On a plain 4 mm motor shaft sits a slit collet, and this sleeve must squeeze it shut when the propeller nut pulls the collet upward with about 1,250 N. From the collet's wide end, 8.5 mm across, its cone narrows at 10° per side to a 6.5 mm neck, which ends in a shoulder 9.8 mm up; the nut must be able to draw it 0.7 mm further. The propeller's 12.5 mm hub rests on the sleeve's upper end, and the motor's cap turns with it 0.5 mm below the wide end. It passes on up to 0.15 N m at up to 10,000 rpm, and 12 are used each year.

At 10,000 rpm the cone, bore and outside must share one axis, so the sleeve is turned from 7075-T6 bar, with all three cut in one chucking. The parted side is faced afterwards.

The height is 10.5 mm: the shoulder at 9.8 mm plus the 0.7 mm of draw. If it were shorter, the collet could meet the propeller before it gripped. The cone opens from a 6.6 mm bore to 8.5 mm over 5.4 mm, and the bore clears the neck by 0.1 mm across.

With dry friction of 0.2, the nut's pull spreads the sleeve with 1,250 / tan 21.3° = 3,200 N, about 25 MPa on the cone. The 13.5 mm outside leaves about 2.5 mm of wall at the cone's wide end, and supports the 12.5 mm hub out to its edge. The outer edges and the top of the bore are broken by 0.3 mm.

The part in OpenSCAD (millimetres):

```openscad
// Propeller adapter.

$fn = 96;

eps = 0.01;
lead_in = 0.3;
adapter_d = 13.5;
adapter_h = 10.5;
collet_d = 8.5;
collet_taper = 10;
adapter_bore = 6.6;
adapter_cone_l = (collet_d - adapter_bore) / 2 / tan(collet_taper);

r = adapter_d / 2;
bore = adapter_bore / 2;

// Half section (radius, height) of a round piece, upright for a revolve.
rotate_extrude()
    polygon([
        [collet_d / 2, 0],
        [r - lead_in, 0],
        [r, lead_in],
        [r, adapter_h - lead_in],
        [r - lead_in, adapter_h],
        [bore + lead_in, adapter_h],
        [bore, adapter_h - lead_in],
        [bore, adapter_cone_l]
    ]);
```
